Dust has to be kept out of a router's bridge, where a ball screw and a drag chain run between two steel beams; the part closes the top and rear, comes off for service, and is needed 40 times a year. From the bridge's middle, the beams' rear faces are at y 80 and the upper one's top at z 155, the open gap between them runs from z −75 to 75, and end plates stand 2,480 mm apart. M6 threads are set flush at x ±385 and ±1,130, in the top at y −52 and in the rear at z −133, and the head passes over at z 216.

One L-shaped sheet covers both faces, so there is no seam along the top rear edge for dust to enter. The single fold also stiffens 2.5 m of 1.5 mm sheet, which would flap if it were flat.

The length is 2,474 mm, 3 mm short of each end plate, so the cover lifts straight off to the rear. The rear wall reaches down to z −147, past the lower row of screws, and the top runs forward to y −70.

Eight holes of 7.6 mm, a millimetre over the usual clearance, take up the scatter between a folded sheet and threads in two welded beams. DC01 folds cleanly and takes paint. The edges are broken by 0.3 mm, since the piece is too long to tumble.

The part in CadQuery (millimetres):

```python
"""Bridge cover."""

import cadquery as cq

SIDES = (-1, 1)
SKIN, SKIN_R = 1.5, 1.5  # covers: sheet, inside bend radius
EDGE_BREAK = 0.3  # on the cut edges of covers that are too large to tumble
CLEAR = {4: 4.5, 5: 5.5, 6: 6.6, 8: 9}  # ISO 273 medium
BRIDGE_H = 310
BEAM_D = 160
COVER_L, COVER_FRONT, COVER_BOTTOM = 2474, -70, -147
COVER_SCREW_X = [s * x for x in (385, 1130) for s in SIDES]
COVER_TOP_Y, COVER_REAR_Z = -52, -133  # its two rows of screws

top, rear = BRIDGE_H / 2 + SKIN, BEAM_D / 2 + SKIN
bend = SKIN_R + SKIN  # outside bend radius

sheet = (
    cq.Workplane("YZ")
    .moveTo(rear, COVER_BOTTOM)
    .lineTo(rear, top - bend)
    .tangentArcPoint((-bend, bend))
    .lineTo(COVER_FRONT, top)
    .lineTo(COVER_FRONT, top - SKIN)
    .lineTo(rear - bend, top - SKIN)
    .tangentArcPoint((SKIN_R, -SKIN_R))
    .lineTo(rear - SKIN, COVER_BOTTOM)
    .close()
    .extrude(COVER_L / 2, both=True)
)

# the long edges round the rim; the break runs on round the bend
sheet = (
    sheet.faces("<X or >X or <Y or <Z")
    .edges()
    .filter(lambda edge: edge.Length() > 5 * SKIN)
    .chamfer(EDGE_BREAK)
)

top_holes = (
    cq.Workplane("XY", origin=(0, 0, top))
    .pushPoints([(x, COVER_TOP_Y) for x in COVER_SCREW_X])
    .circle((CLEAR[6] + 1) / 2)
    .extrude(-SKIN)
)
rear_holes = (
    cq.Workplane("XZ", origin=(0, rear, 0))
    .pushPoints([(x, COVER_REAR_Z) for x in COVER_SCREW_X])
    .circle((CLEAR[6] + 1) / 2)
    .extrude(SKIN)
)

result = sheet.cut(top_holes).cut(rear_holes)
```
